Between the knuckle and the outer joint of every digit of a prosthetic hand runs this link, 41 mm from axis to parallel axis and no more than 15 mm across, bare to sweat and touch. At the knuckle it straddles a tongue 8 mm thick, or 8.6 mm over its bushes, of 7 mm radius, on a 3 mm pin 14 mm long, and stops straight against a ledge that lies 1 mm to the palm side of the axis and 4 to 11 mm behind it; at the outer axis it carries two 4.5 mm bushes, a pulley 8.2 × 2.3 mm and a return spring of 4 mm mean radius inside an 8.7 mm fork, whose flat, 4 mm behind that axis, must stop against it. The knuckle's own return spring pushes the link straight with a leg of 0.5 mm square wire, which ends 15.7 mm ahead of the knuckle axis, 2.2 mm to the back and 2.3 mm to one side of the middle. A 0.6 mm tendon passes on the palm side and a 1.6 mm rubber cord on the back, each about 5 mm from the middle; a carried case loads the link with 25 N at 31 mm from the knuckle, and 100 are needed a year.

A round link suits bar stock: 6061-T6, turned to 14 mm and bored, then milled from four sides. The alloy stands up to sweat.

The rear fork is 8.7 mm wide inside, 0.1 mm more than the tongue with its bushes. That leaves ears of 2.65 mm, and both are reamed in one pass so that the pin runs true. The tail's flat, 1 mm palmward of the axis, rests on the ledge when the digit is straight. On the palm side the fork is cut away over the first 9.5 mm, so it clears the ledge as it swings.

In front, an 8 mm tongue of 5.5 mm radius has a 2.5 mm slot for the pulley and a recess for the spring. Its shoulder lies 4.05 mm behind the outer axis and stops the next link with 0.05 mm of play.

Two 2.4 mm ways, 4.8 mm either side of the middle, guide tendon and cord. The 8 mm bore between them takes the leg of the knuckle spring, which bears on the bore's mouth in the fork, and saves about 1.7 g.

The model, in CadQuery:

```python
"""First link."""

import math
import cadquery as cq

LINK_D, LINK_LENGTH, LINK_BORE_D, LINK_BORE_END = 14, 41, 8, 25
TONGUE_W, FORK_W, SLOT_W = 8, 8.7, 2.5
LINK_TAIL, LINK_LOBE_R, LINK_CUTAWAY, WINDOW_END, WINDOW_R, WINDOW_BEVEL = 7, 3.9, 9.5, 13, 2.9, 0.6
LINK_SLOT_START, SIDE_SLOT_START, SIDE_SLOT_W = 32, 29, 2.5
CORD_WAY_D, CORD_WAY_Y = 2.4, 4.8
OUTER_R = 5.5
CORNER_R = 1.65
LEDGE_R = 1.2
END_LOBE_R = 4
PIN_D, PIN_SPOT_D, PIN_SPOT_DEPTH = 3, 4.5, 0.6
PRESS = 0.02
BUSH_D = 4.5
LEDGE_Y = 1
PIN_SEAT = PIN_D - PRESS / 2
RECESS_FLOOR = 2
RECESS_W = 1.7
COIL_WIRE, COIL_R, COIL_FIXED_LEG, COIL_HUB_R, COIL_RIM_END = 0.4, 4, 9, 3, 2
POINT, LEAD_IN = 0.3, 0.3
LINK_SHOULDER = LINK_LENGTH - END_LOBE_R - 0.05

r = LINK_D / 2

# tail, lobe round the knuckle pin, cutaway, and the round tongue
ledge_fillet_y = LEDGE_Y + LEDGE_R
ledge_fillet_x = -math.sqrt((LINK_LOBE_R + LEDGE_R) ** 2 - ledge_fillet_y ** 2)
lobe_share = LINK_LOBE_R / (LINK_LOBE_R + LEDGE_R)
side = (
    cq.Workplane("XY", origin=(0, 0, -LINK_D))
    .moveTo(-LINK_TAIL, LEDGE_Y)
    .lineTo(-LINK_TAIL, -r - 1 + LINK_TAIL)
    .tangentArcPoint((0, -r - 1), relative=False)
    .lineTo(LINK_SHOULDER, -r - 1)
    .lineTo(LINK_SHOULDER, -OUTER_R)
    .lineTo(LINK_LENGTH, -OUTER_R)
    .threePointArc((LINK_LENGTH + OUTER_R, 0), (LINK_LENGTH, OUTER_R))
    .lineTo(LINK_SHOULDER, OUTER_R)
    .lineTo(LINK_SHOULDER, r + 1)
    .lineTo(LINK_CUTAWAY, r + 1)
    .lineTo(LINK_CUTAWAY, LINK_LOBE_R + CORNER_R)
    .tangentArcPoint((LINK_CUTAWAY - CORNER_R, LINK_LOBE_R), relative=False)
    .lineTo(0, LINK_LOBE_R)
    .tangentArcPoint((ledge_fillet_x * lobe_share, ledge_fillet_y * lobe_share), relative=False)
    .tangentArcPoint((ledge_fillet_x, LEDGE_Y), relative=False)
    .close()
    .extrude(2 * LINK_D)
)
body = (
    cq.Workplane("YZ", origin=(-LINK_TAIL, 0, 0))
    .circle(r)
    .extrude(LINK_TAIL + LINK_LENGTH + r)
    .intersect(side)
)

# flats of the tongue and side slots
flank = cq.Workplane("XY", origin=(LINK_SHOULDER, 0, TONGUE_W / 2)).box(
    LINK_LENGTH + r - LINK_SHOULDER, LINK_D, LINK_D - TONGUE_W / 2, centered=(False, True, False)
)
side_slot = (
    cq.Workplane("XY", origin=(0, 0, RECESS_FLOOR))
    .moveTo((SIDE_SLOT_START + LINK_SHOULDER + 1) / 2, (SIDE_SLOT_W - COIL_WIRE) / 2 - COIL_R)
    .slot2D(LINK_SHOULDER + 1 - SIDE_SLOT_START, SIDE_SLOT_W)
    .extrude(r)
)
for tool in (flank, side_slot):
    body = body.cut(tool).cut(tool.mirror("XY"))

# fork and pulley slot
window = cq.Sketch().rect(2 * WINDOW_END, FORK_W).vertices().fillet(WINDOW_R)
body = body.cut(cq.Workplane("XZ").placeSketch(window).extrude(LINK_D, both=True))
body = body.cut(
    cq.Workplane("XZ")
    .moveTo(LINK_LENGTH, 0)
    .slot2D(2 * (LINK_LENGTH - LINK_SLOT_START), SLOT_W)
    .extrude(LINK_D, both=True)
)

# bevel of the window's end
body = body.cut(
    cq.Workplane("XZ", origin=(0, WINDOW_BEVEL - r, 0))
    .placeSketch(window)
    .extrude(2 * WINDOW_BEVEL, taper=-45)
)

# the ring-shaped seat of a return spring in the tongue's side, open in front for the moving leg
recess_r = COIL_HUB_R + RECESS_W
recess_origin = (LINK_LENGTH, 0, RECESS_FLOOR)
ring = (
    cq.Workplane("XY", origin=recess_origin)
    .moveTo(LINK_D / 2, 0)
    .slot2D(LINK_D + 2 * recess_r, 2 * recess_r)
    .extrude(r)
)
front = (
    cq.Workplane("XY", origin=recess_origin)
    .moveTo(COIL_RIM_END + LINK_D / 2, 0)
    .rect(LINK_D, LINK_D)
    .extrude(r)
)
leg = (
    cq.Workplane("XY", origin=recess_origin)
    .moveTo(-COIL_FIXED_LEG / 2, (RECESS_W - COIL_WIRE) / 2 - COIL_R)
    .slot2D(COIL_FIXED_LEG + RECESS_W, RECESS_W)
    .extrude(r)
)
hub = cq.Workplane("XY", origin=recess_origin).circle(COIL_HUB_R).extrude(r)
body = body.cut(ring.union(front).union(leg).cut(hub))

# knuckle pin hole, with a lead-in and a spot face at each end
spot_z = r - PIN_SPOT_DEPTH
lead_r = PIN_D / 2 + LEAD_IN
pin_hole = (
    cq.Workplane("XZ")
    .polyline([
        (0, 0),
        (PIN_SEAT / 2, 0),
        (PIN_SEAT / 2, spot_z - (lead_r - PIN_SEAT / 2)),
        (lead_r, spot_z),
        (PIN_SPOT_D / 2, spot_z),
        (PIN_SPOT_D / 2, r),
        (0, r),
    ])
    .close()
    .revolve(360, (0, 0, 0), (0, 1, 0))
)
body = body.cut(pin_hole).cut(pin_hole.mirror("XY"))

# bush hole
body = body.cut(
    cq.Workplane("XY", origin=(LINK_LENGTH, 0, -TONGUE_W / 2)).circle(BUSH_D / 2).extrude(TONGUE_W)
)

# bore with its drill point
body = body.cut(
    cq.Workplane("XY")
    .polyline([
        (-LINK_TAIL, 0),
        (-LINK_TAIL, LINK_BORE_D / 2),
        (LINK_BORE_END, LINK_BORE_D / 2),
        (LINK_BORE_END + POINT * LINK_BORE_D, 0),
    ])
    .close()
    .revolve(360, (0, 0, 0), (1, 0, 0))
)

# cord ways
body = body.cut(
    cq.Workplane("YZ", origin=(WINDOW_END, 0, 0))
    .pushPoints([(-CORD_WAY_Y, 0), (CORD_WAY_Y, 0)])
    .circle(CORD_WAY_D / 2)
    .extrude(LINK_SLOT_START + 1 - WINDOW_END)
)

result = body
```
